Twelve of these go into each servo motor, 240,000 a year. The part carries one coil on a stator tooth and insulates it from the core. X runs outward from the motor's axis; z = 0 is the core's front face and z = 60 its rear.

- Tooth: 11 wide, with a stop at x = 38.2. The part goes on from outside, and a ring then shuts it in at x = 54.6.
- Each side has half a slot, up to a line at 15° from the tooth's middle, less half of a 0.25 separator.
- Wire: 1.58 over its enamel, 25 turns, wound on this part before it is fitted. Keep 3 mm of surface path from wire to iron.
- A circuit board rests on the part at z = 71 and is 1.6 thick. It has a 2.8 locating hole at x = 54.5, y = 0. The wire's ends pass through it at radius 55.7, at y = -7.3 and 10.5, and must be held there for soldering.

It runs hot, beside live copper.

The part has to insulate, hold its shape when hot and resist fire, with thin walls and small details. That means injection moulding in PBT-GF30 V0. The core forms the tooth's hole, and two slides form the winding channel.

The tube is 13 mm wide outside and about 0.8 to 0.95 thick. Its hole is 11.1 at the outer end and widens inward by its draft, so the wide end meets the tooth first.

The cheeks leave about 14.5 mm between them, room for nine wires side by side. Their edges follow the 15° lines. They reach 7 mm past the core in front and at least 8.6 behind, which gives the surface path.

At the rear the outer cheek rises into two posts that carry the board at z = 71. A pointed 1.8 mm peg between them finds the board's hole. Each post has a trough that grips a wire end at its place in the board and floors it off from the ring below. The trough's outer side is open, and its draft widens it outward: with the wire's own 1.58 at its inner end, it would be 1.60 to 1.61 where the wire stands, and wouldn't hold it for soldering. So the inner end is 1.48 wide. That makes the trough 1.50 to 1.51 at the wire, which it pinches by 0.07 to 0.08.

The model, in build123d:

```python
"""Bobbin. X along the tooth, z = 0 on the core's front face. Tube and cheeks are closed all round, and keep the wire 3.5 from the iron over their surface."""

import math
from build123d import *

LEAD_IN = 0.5
CORE_DRAFT = 2
SLOTS = 12
SHEET = 0.5
SHEETS = 120
CORE_LENGTH = SHEET * SHEETS
TOOTH = 11
SLOT_INNER = 38.2
SLOT_OUTER = 54.6
WIRE = 1.58
WIRE_PITCH, WIRE_BEND = 1.6, 2
FIRST_LAYER = 7.3  # from the tooth's middle to the wire's
FINISH_HIGH = 8
BOBBIN_WALL, BOBBIN_PLAY, BOBBIN_END_PLAY, BOBBIN_DRAFT = 0.8, 0.05, 0.3, 0.55
BOBBIN_FRONT, BOBBIN_REAR, CHEEK_FRONT, CHEEK_REAR = 1.5, 3, 7, 8.6  # how far tube and cheeks reach past the core's ends
HEAD_HIGH, HEAD_DEEP, HEAD_WALL, PEG, PEG_HIGH, SOLDER_ROOM = 11, 2.9, 1, 1.8, 4, 1.5
WIRE_NIP = 0.1  # at a trough's inner end; its draft leaves 0.07 or more where the wire stands
SEPARATOR_THICK = 0.25
SEPARATOR_PLAY = 0.05


def polar(r, degrees):
    return r * math.cos(math.radians(degrees)), r * math.sin(math.radians(degrees))


def lean(high, degrees=CORE_DRAFT):
    return high * math.tan(math.radians(degrees))


def cheek_line(back, way):
    """Half of a cheek, seen along the motor: its back, its edge against the separator, and its drafted face; way is +1 for the inner one."""
    def edge(x):
        return x, lean(x, 180 / SLOTS) - (SEPARATOR_THICK + SEPARATOR_PLAY) / 2 / polar(1, 180 / SLOTS)[0]

    face = edge(back + way * BOBBIN_WALL)
    return [edge(back), face, (face[0] + way * lean(face[1], BOBBIN_DRAFT), 0)]


def both_sides(half):
    return half + [(x, -y) for x, y in half[::-1] if y]


INNER_CHEEK, OUTER_CHEEK = cheek_line(SLOT_INNER + BOBBIN_PLAY, 1), cheek_line(SLOT_OUTER - BOBBIN_PLAY, -1)
PEG_AT = OUTER_CHEEK[-1][0] + PEG / 2
WIRE_SLOTS = [(-FIRST_LAYER, CORE_LENGTH + HEAD_WALL), (FIRST_LAYER + 2 * WIRE_PITCH, CORE_LENGTH + FINISH_HIGH - WIRE / 2)]


def tooth_room():
    """The hole through a bobbin at its narrow, outer end; the tube's rear is cored out between two shoulders that sit on the core."""
    with BuildSketch(Plane(origin=(OUTER_CHEEK[0][0], 0, -BOBBIN_END_PLAY), x_dir=(0, -1, 0), z_dir=(-1, 0, 0))) as room:
        Rectangle(TOOTH + 2 * BOBBIN_PLAY, CORE_LENGTH + BOBBIN_END_PLAY, align=(Align.CENTER, Align.MIN))
        Rectangle(TOOTH - 2 * HEAD_WALL, CORE_LENGTH + BOBBIN_REAR - HEAD_WALL, align=(Align.CENTER, Align.MIN))
    return room.sketch


near, far, tube = INNER_CHEEK[0][0], OUTER_CHEEK[0][0], FIRST_LAYER - WIRE_PITCH / 2
front, rear, top, roof = -BOBBIN_FRONT, CORE_LENGTH + BOBBIN_REAR, CORE_LENGTH + HEAD_HIGH, lean(tube, BOBBIN_DRAFT)
cheek_top, peg_top, post = CORE_LENGTH + CHEEK_REAR, top + PEG_HIGH, WIRE_PITCH + 2 * HEAD_WALL
with BuildPart() as bobbin:
    with BuildSketch(Plane.XY.offset(-CHEEK_FRONT)):
        Polygon(*both_sides(OUTER_CHEEK), align=None)
    extrude(amount=CHEEK_FRONT + peg_top, dir=(0, 0, 1))
    with BuildSketch(Plane.YZ.offset(near)):  # the outer cheek rises to two posts that carry the board, and a pointed peg that pilots it
        with Locations((0, top - SOLDER_ROOM)):
            Rectangle(2 * OUTER_CHEEK[0][1], CHEEK_FRONT + top, align=(Align.CENTER, Align.MAX))
        with Locations(*[(y, top) for y, _ in WIRE_SLOTS]):
            Rectangle(post, 2 * SOLDER_ROOM, align=(Align.CENTER, Align.MAX))
        with BuildSketch() as peg:
            with Locations((0, peg_top)):
                Rectangle(PEG, 2 * PEG_HIGH, align=(Align.CENTER, Align.MAX))
            chamfer(peg.vertices().group_by(Axis.Y)[-1], LEAD_IN)
    extrude(amount=far - near + 1, mode=Mode.INTERSECT)
    extrude(Plane.YZ.offset(far) * peg.sketch, amount=PEG_AT + PEG / 2 - far)
    with BuildSketch(Plane.XY.offset(-CHEEK_FRONT)):
        Polygon(*both_sides(INNER_CHEEK)[::-1], align=None)
    extrude(amount=CHEEK_FRONT + cheek_top, dir=(0, 0, 1))
    with BuildSketch(Plane.YZ.offset(near + BOBBIN_WALL / 2)) as section:
        Polygon((0, front), (tube, front + roof), (tube, rear - roof), (0, rear), (-tube, rear - roof), (-tube, front + roof), align=None)
        fillet([v for v in section.vertices() if abs(v.X) > 1], WIRE_BEND - WIRE_PITCH / 2)
    extrude(amount=far - near - BOBBIN_WALL)
    for y, floor in WIRE_SLOTS:  # two troughs grip the wire's ends, and floor them off from the yoke
        with BuildSketch(Plane.YZ.offset(far)):
            with Locations((y, top)):
                Rectangle(post, top - floor + HEAD_WALL - BOBBIN_PLAY, align=(Align.CENTER, Align.MAX))
        extrude(amount=HEAD_DEEP, taper=BOBBIN_DRAFT)
        with BuildSketch(Plane.YZ.offset(OUTER_CHEEK[-1][0])):
            with Locations((y, floor)):
                Rectangle(WIRE - WIRE_NIP, HEAD_HIGH, align=(Align.CENTER, Align.MIN))
        extrude(amount=2 * HEAD_DEEP, taper=-BOBBIN_DRAFT, mode=Mode.SUBTRACT)
    extrude(tooth_room(), amount=far - near, dir=(-1, 0, 0), taper=-BOBBIN_DRAFT, mode=Mode.SUBTRACT)

result = bobbin.part
```
